A blown 125 mL reagent bottle needs its closure. It must keep light out and hold 0.95 bar inside, and nothing on it may shed into the sample.

The neck, measured down from its flat rim:
- Mouth 31.8 mm, straight and square-edged; blowing lets this size wander. Neck outside 34.8 mm.
- Thread 37.2 mm across, right hand, one start, 4.23 mm pitch, two turns. Its load flank faces down, rises outwards at 10°, and leaves the neck at 12.5 mm at the lower end.
- A 42 mm flange, its top at 15.1 mm beside the neck, must stay clear.

A capping head closes it at 2.5 N·m; gloved hands open it. Take friction as 0.2. It sees -80 to 80 °C, water, ethanol and bleach. Keep within 57 mm across, 13 mm above the rim and 8 g. We need 500,000 a year.

The mouth wanders and a liner could shed, so two seals are moulded in. A ring tapered at 12° wedges into the mouth with 0.3 mm of squeeze, and a land 0.6 mm wide then stops on the rim, whatever the bore.

PP, pigmented through, is stiff enough to hold the clamp, though brittle in the cold. The torque gives about 325 N at most, or 5 MPa on the land. The top is 2.3 mm thick in the middle, with a 1.2 mm chamfer where the thread's pull turns towards the rim.

The bore is 37.6 mm and the thread 1 mm deep, so it overlaps the neck's by 0.8 mm. Its flat flank would tear if the core were pulled straight out. So the core unscrews, and the thread runs on into the ceiling.

Outside, 62 V grooves with 1° of draft give gloves a grip. The skirt clears the flange by 1.9 mm.

CAD program (CadQuery, mm):

```python
"""Cap. Z runs up from the skirt's open edge, and the bottle's rim meets the land at SEAT, 13.5 mm up.
THREAD_Z, RIM_Z and CAP_Z are heights above the bottle's foot."""

import math
import cadquery as cq

THREAD_D = 37.2
PITCH = 4.23
THREAD_Z = 84
DEPTH = 1.2
LOAD_FLANK = 10
BACK_FLANK = 45
RUN_OUT, ROOTED = 20, 0.2  # degrees over which each end fades, and the section's hold in the wall
RIM_Z, WALL = 96.5, 1.5
CAP_H, CROWN, DRAFT = 16, 0.3, 1
BAND_D, BAND_H = 43, 2.5
RIB_D, TOP_D, STEP_H, BEVEL_H = 42.3, 40, 0.4, 1  # the top stands a step above the ribs' bevelled ends
RIBS, GROOVE_DEPTH, GROOVE_ANGLE, GROOVE_R = 62, 0.7, 105, 0.3
BEAD_D, BEAD_R, GATE_D = 5.6, 0.4, 1.3  # gate mark and the ring round it
TOP_WALL, GUSSET = 2.3, 1.2  # the top and its chamfered corner carry the thread's pull to the rim
BORE_D, LEAD_IN = 37.6, 0.5  # bore over the neck, and its chamfer
CAP_START, CAP_TURNS = 110, 3.5  # the thread starts at this angle and runs on into the ceiling, so the core unscrews
CAP_DEPTH, CAP_CREST, CAP_CREST_R = 1, 0.7, 0.1
PLUG_H, PLUG_WALL, PLUG_TAPER, PLUG_R = 3.5, 1.5, 12, 0.25  # tapered seal ring
SQUEEZE = 0.3  # of the seal ring in the mouth, on the diameter
LAND_D, LAND_W, LAND_H = 34, 0.6, 0.2  # raised land that seals on the rim, whatever size the mouth is blown to


def rise(run, angle):
    return run * math.tan(math.radians(angle))


NECK_D = THREAD_D - 2 * DEPTH
MOUTH_D = NECK_D - 2 * WALL
CEILING = CAP_H - TOP_WALL
SEAT = CEILING - LAND_H
CAP_Z = RIM_Z - SEAT  # shut: the land is on the rim; the 0.1 that both give under full torque is left out


def corner(wire, point):
    return min(wire.Vertices(), key=lambda vertex: (vertex.Center() - point).Length)


def rounded(plane, points, corners, radius):
    """A closed polygon on the plane, with the given corners filleted."""
    wire = cq.Wire.makePolygon([plane.toWorldCoords(point) for point in points], close=True)
    return wire.fillet2D(radius, [corner(wire, plane.toWorldCoords(point)) for point in corners])


def screwed(angle):
    return cq.Location((0, 0, PITCH * angle / 360), (0, 0, 1), angle)


def thread(root_d, depth, crest, crest_r, turns, way, z):
    """A ridge whose load flank leaves the wall at z. Way 1: out of the neck, load flank below; -1: into the cap, load flank above."""
    load, back = rise(depth, LOAD_FLANK), rise(depth + ROOTED, BACK_FLANK)
    buttress = [(-ROOTED, -rise(ROOTED, LOAD_FLANK)), (depth, load), (depth, load + crest), (-ROOTED, load + crest + back)]
    section = [(root_d / 2 + way * out, z + way * up) for out, up in buttress]
    tooth = rounded(cq.Plane.named("XZ"), section, section[1:3], crest_r)
    faded = tooth.moved(cq.Location((-way * (depth + ROOTED / 4), 0, 0)))
    helix = cq.Wire.makeHelix(PITCH, PITCH / 2, root_d / 2)
    half_turn = cq.Solid.sweep(tooth, [], helix, True, True)
    half_turns = [half_turn.moved(screwed(180 * k)) for k in range(round(2 * turns))]
    start = cq.Solid.makeLoft([faded.moved(screwed(-RUN_OUT)), tooth])
    end = cq.Solid.makeLoft([tooth.moved(screwed(360 * turns)), faded.moved(screwed(360 * turns + RUN_OUT))])
    ridge = half_turns[0].fuse(*half_turns[1:])
    return cq.Workplane(obj=ridge).union(cq.Workplane(obj=start)).union(cq.Workplane(obj=end))


def cap_form():
    """The solid outside of the cap: smooth band, ribbed skirt, crowned top, gate mark and its ring."""
    edge_z = CAP_H - CROWN
    crest = RIB_D / 2 - rise(edge_z - BEVEL_H - BAND_H, DRAFT)
    root = (RIB_D / 2 - GROOVE_DEPTH, 0)
    flank = rise(BAND_D / 2 - root[0], GROOVE_ANGLE / 2)
    vee = rounded(
        cq.Plane.named("XY", (0, 0, BAND_H)),
        [root, (BAND_D / 2, -flank), (BAND_D / 2, flank)],
        [root],
        GROOVE_R,
    )
    groove = cq.Solid.extrudeLinear(vee, [], cq.Vector(-rise(CAP_H, DRAFT), 0, CAP_H))
    grooves = [groove.moved(cq.Location((0, 0, 0), (0, 0, 1), 360 * k / RIBS)) for k in range(RIBS)]

    crown_r = ((TOP_D / 2) ** 2 + CROWN**2) / (2 * CROWN)
    crown_mid = (TOP_D / 4, CAP_H - crown_r + math.sqrt(crown_r**2 - (TOP_D / 4) ** 2))
    body = (
        cq.Workplane("XZ")
        .moveTo(0, CAP_H)
        .threePointArc(crown_mid, (TOP_D / 2, edge_z))
        .lineTo(TOP_D / 2 + rise(STEP_H, DRAFT), edge_z - STEP_H)
        .lineTo(crest, edge_z - BEVEL_H)
        .lineTo(RIB_D / 2, BAND_H)
        .lineTo(BAND_D / 2 - rise(BAND_H, DRAFT), BAND_H)
        .lineTo(BAND_D / 2, 0)
        .lineTo(0, 0)
        .close()
        .revolve(360, (0, 0), (0, 1))
    )
    bead = cq.Workplane("XZ").moveTo(BEAD_D / 2, CAP_H).circle(BEAD_R).revolve(360, (0, 0), (0, 1))
    gate = cq.Workplane("XY", origin=(0, 0, CAP_H)).cylinder(2 * BEAD_R, GATE_D / 2)
    return cq.Workplane(obj=body.val().cut(*grooves)).union(bead).union(gate)


def cap_room():
    """The room inside the cap: threaded bore, ceiling, the land for the rim, and the seal ring that wedges into the mouth."""
    tip = CEILING - PLUG_H
    gusset = [(BORE_D / 2, CEILING - GUSSET), (BORE_D / 2 - GUSSET, CEILING)]
    outer = (MOUTH_D + SQUEEZE) / 2 + rise(LAND_H, PLUG_TAPER)
    inner = outer - PLUG_WALL
    ring = [(outer, CEILING), (outer - rise(PLUG_H, PLUG_TAPER), tip), (inner + rise(PLUG_H, DRAFT), tip), (inner, CEILING)]
    land_out, land_in = (LAND_D + LAND_W) / 2, (LAND_D - LAND_W) / 2
    land = [(land_out + LAND_H, CEILING), (land_out, SEAT), (land_in, SEAT), (land_in - LAND_H, CEILING)]
    bearing = THREAD_Z - CAP_Z + rise((BORE_D - NECK_D) / 2, LOAD_FLANK)  # shut, the two load flanks touch
    ridge = thread(BORE_D, CAP_DEPTH, CAP_CREST, CAP_CREST_R, CAP_TURNS, -1, bearing).val().moved(screwed(CAP_START))
    section = rounded(
        cq.Plane.named("XZ"),
        [(0, 0), (BORE_D / 2 + LEAD_IN, 0), (BORE_D / 2, LEAD_IN), *gusset, *land, *ring, (0, CEILING)],
        ring,
        PLUG_R,
    )
    room = cq.Workplane("XZ").add(section).toPending().revolve(360, (0, 0), (0, 1))
    return room.cut(cq.Workplane(obj=ridge))


result = cap_form().cut(cap_room())
```
